Hold down a lifter's two batteries, so that they stay put when it lies on its side or upside down in a van. They must come out for service with ordinary tools.

Datum: the cabinet floor, on the centre line, at the inner end of the batteries.
- Batteries: each 98 mm wide, 151 mm deep, 95 mm high and 3.5 kg, side by side about the centre line.
- Their terminals stand on top, about 138 mm forward of the datum.
- Foam pads, 6 mm thick and squeezed to 4, go between the batteries and whatever holds them, on top and at both sides.
- Fixing points: two M6 threads under the floor, 113 mm either side of centre and 39.5 mm forward.
- Cabinet side walls: 135.5 mm from centre.
- Cabinet opening, at the front: 244 mm wide between its lips.
- Foam on the cabinet's back wall holds the batteries' inner ends, and a stop on the floor, 13 mm high, their front ends.
- 300 a year.

One strip over both batteries, with a foot at each side, needs only two bolts. I fold it as a hat from 1.5 mm galvanised sheet, so it needs no paint.

Inside it measures 204 x 99 mm: two batteries of 98 mm plus 4 mm of squeezed foam at each side, and 95 mm plus 4 on top. The foam takes up the batteries' tolerance. The strip is 75 mm wide and sits on the line of the M6 threads, far behind the terminals.

Upside down, the batteries weigh 69 N, but their middle lies 75.5 mm forward and the strip's only 39.5 mm. A strip of 30 mm would end 21 mm short of the batteries' middle, so they could tip when upside down and swing when on their side. Tipping about their inner ends, they would press on it with about 69 x 75.5 / 39.5 = 131 N. If the legs gave no help, its top would bend under 3.53 N m, or 314 MPa. The folded corners share that moment, so the real figure would be lower, but soft galvanised sheet can yield at 140 MPa.

At 75 mm the strip reaches 77 mm forward, past their middle, and even 131 N gives only 126 MPa without the legs' help. The foam has to reach its front edge too, so I ask the designer of the pads to make them 75 mm wide instead of 30, on top and at both sides.

The feet end 121.5 mm from centre, clear of the side walls, and pass the opening's lips with 0.5 mm at each side. Their 6.6 mm holes leave room for the bolt heads beside the bends. The feet are folded first.

The part in CadQuery (millimetres):

```python
"""Battery strap.

The origin is on the floor, midway between the bolts: 39.5 mm forward of the datum. -Y points forward.
"""

import cadquery as cq

SHEET = 1.5
BEND_R = 1.5
FOLD = SHEET + BEND_R
M6_HOLE = 6.6
STRAP_BOLTS = [(-113, 45), (113, 45)]  # across, and forward from the cabinet's back; only the first is used here
BATTERY = (98, 151, 95)
STRAP_W = 75  # reaches past the batteries' middle, which lies 36 forward of the bolts
STRAP_END = 121.5
BATTERY_GAP = 4
STRAP_HEIGHT = BATTERY[2] + BATTERY_GAP
STRAP_LEG = BATTERY[0] + BATTERY_GAP + SHEET / 2

low, high = SHEET / 2, STRAP_HEIGHT + SHEET / 2
inner, outer = STRAP_LEG - SHEET / 2, STRAP_LEG + SHEET / 2
half = [
    (outer, STRAP_HEIGHT + SHEET),
    (outer, SHEET),
    (STRAP_END, SHEET),
    (STRAP_END, 0),
    (inner, 0),
    (inner, STRAP_HEIGHT),
]

strap = (
    cq.Workplane("XZ")
    .polyline(half + [(-x, z) for x, z in reversed(half)])
    .close()
    .extrude(STRAP_W / 2, both=True)
)

# inside of the bends, then outside
strap = (
    strap.edges("|Y")
    .filter(lambda e: abs(e.Center().x) < STRAP_END - 1 and low < e.Center().z < high)
    .fillet(BEND_R)
)
strap = (
    strap.edges("|Y")
    .filter(lambda e: abs(e.Center().x) < STRAP_END - 1 and not low < e.Center().z < high)
    .fillet(FOLD)
)

bolt_holes = (
    cq.Workplane("XY")
    .pushPoints([(x, 0) for x, _ in STRAP_BOLTS])
    .circle(M6_HOLE / 2)
    .extrude(FOLD)
)

result = strap.cut(bolt_holes)
```
